A toy robot's belt has a flat tab above it, and the tab wants a round silver-looking button as its buckle. The datum is a 2.6 mm hole through the tab. The tab's face is 15.1 mm wide there, ends in a half round 7.8 mm below the hole, and runs up to 7.8 mm above it in the middle but only 5.5 mm at its sides. Its wall is 1.5 mm thick, with 4 mm free behind. The button does nothing but look right; it must stay on when a child scratches or presses it, and must not invite a fingernail. Volume: 200,000 a year.

The tab leaves room for a disc of 10 mm with an even border, and still 0.5 mm to its upper corners' height.

I mould it in ABS and paint it silver before it goes on, so the tab needs no masking. At 1.8 mm to the rim and 1.9 mm at the centre it is thin enough to mould solid, without a hollow. A ring groove, 0.7 mm deep, separates rim from centre and makes it read as a button. The outer edge is rounded by 0.5 mm, so a nail slides off.

One 2.4 mm stud goes through the hole and is heat-staked behind the wall to a head of 3.8 × 0.9 mm. The button is round, so it doesn't matter if it turns, and one stud is enough.

CAD program (CadQuery, mm):

```python
"""Belly button."""

import cadquery as cq

WALL = 1.5
STUD_D, STUD_HEAD_D, STUD_HEAD_H = 2.4, 3.8, 0.9  # heat-staked studs of the silver trim
BUTTON_D = 10

r = BUTTON_D / 2
button = (
    cq.Workplane("XY")
    .polyline([(0, 0), (r, 0), (r - 0.1, -1.8), (r - 1.5, -1.8), (r - 2, -1.1), (r - 2.4, -1.7), (0, -1.9)])
    .close()
    .revolve(360, (0, 0), (0, 1))
    .edges("%CIRCLE")
    .edges(cq.selectors.RadiusNthSelector(-2))
    .fillet(0.5)
)

stud = cq.Workplane("XZ", origin=(0, -0.5, 0)).circle(STUD_D / 2).extrude(-(0.5 + WALL))
head = cq.Workplane("XZ", origin=(0, WALL, 0)).circle(STUD_HEAD_D / 2).extrude(-STUD_HEAD_H)

result = button.union(stud).union(head)
```
